Between a drone's damped camera plate and the motor that pans the camera, a housing is needed that carries everything below it, about 0.45 kg, or 16 N at full thrust without cargo. The motor is 46 mm across, with four M2.5 threads on a 26 mm circle at 45°; the plate is parallel to it, 15 mm higher, with four 2.6 mm holes 19.5 mm from the axis at 0°, 90° and so on. Three thin leads come down the axis and must twist freely through 150° each way; a fourth, 3.6 mm off the axis, ends at the motor's top. A lug on the turning part, 12 mm wide and 25 to 29 mm from the axis, stands at 90° in its middle position, rises 3 mm above the motor's top and has to be stopped at 153° either way. It works outdoors; 50 a year.

Leads that twist need length and air round them, so the 15 mm between motor and plate becomes a hollow cup. It is 48 mm across with 2.5 mm walls, and has 11.4 mm of free height over its floor.

At 50 a year and 16 N of load, printing in ASA is the cheap way to make it, and ASA stands sunlight. It prints standing on its floor.

The floor is 3.6 mm thick, for the motor's four screws and a 10 mm hole for the leads. Four posts grow out of the wall under the plate's holes. Their 1.7 mm pilots, 9 mm deep, take tapping screws.

The end stop is a tab opposite the lug's middle position. It stands out to 29 mm and is 5 mm high, so it covers the lug's full 3 mm. Its flanks are slanted to lie flat on the lug at 153° on either side. A small block on the side of the cup starts 4 mm up, which lets the lug pass beneath it. It is solid and serves no need, and since it juts out 11 mm, the print needs support under it. It should be left off before the part is made.

The model, in CadQuery:

```python
"""Pan head. A cup on the pan motor, with room for the cable to twist, and a tab that stops the arm's lug."""

import math
import cadquery as cq

CLEAR = {2.2: 2.6, 2.5: 2.9, 3: 3.4, 4: 4.5}  # clearance holes
PILOT = 1.7  # for the 2.2 screws in plastic
PAN_STOP = 153
LUG_T = 4
LUG_LAP = 3
HEAD_D, HEAD_H, HEAD_FLOOR, HEAD_SCREW_R = 48, 15, 3.6, 19.5
PAN_MOTOR = (46, 21, 26)
ARM_W = 12


def polar(r, angle):
    return (r * math.cos(math.radians(angle)), r * math.sin(math.radians(angle)))


def turn(point, angle):
    c, s = polar(1, angle)
    return (point[0] * c - point[1] * s, point[0] * s + point[1] * c)


PAN_LUG = HEAD_D / 2 + 1

tab = [turn((-ARM_W / 2, y), PAN_STOP) for y in (HEAD_D / 2 - 2, PAN_LUG + LUG_T)]
head = cq.Workplane("XY").circle(HEAD_D / 2).extrude(HEAD_H)
head = head.union(
    cq.Workplane("XY", origin=(HEAD_D / 2 + 2, 0, LUG_LAP + 1))
    .box(18, 14, 9, centered=(True, True, False))  # solid block on the side, 1 mm above the lug's path
)
head = head.union(
    cq.Workplane("XY")
    .polyline(tab + [(-x, y) for x, y in tab[::-1]])
    .close()
    .extrude(LUG_LAP + 2)
)

floor = cq.Workplane("XY", origin=(0, 0, HEAD_FLOOR))
bosses = floor.polarArray(HEAD_SCREW_R + 2, 0, 360, 4).slot2D(10, 6).extrude(HEAD_H)
head = head.cut(floor.circle(HEAD_D / 2 - 2.5).extrude(HEAD_H).cut(bosses))

head = (
    head.copyWorkplane(cq.Workplane("XY", origin=(0, 0, HEAD_H)))
    .pushPoints([(0, 0)])
    .hole(10)
    .polarArray(PAN_MOTOR[2] / 2, 45, 360, 4)
    .hole(CLEAR[2.5])
    .polarArray(HEAD_SCREW_R, 0, 360, 4)
    .hole(PILOT, 9)
)

result = head
```
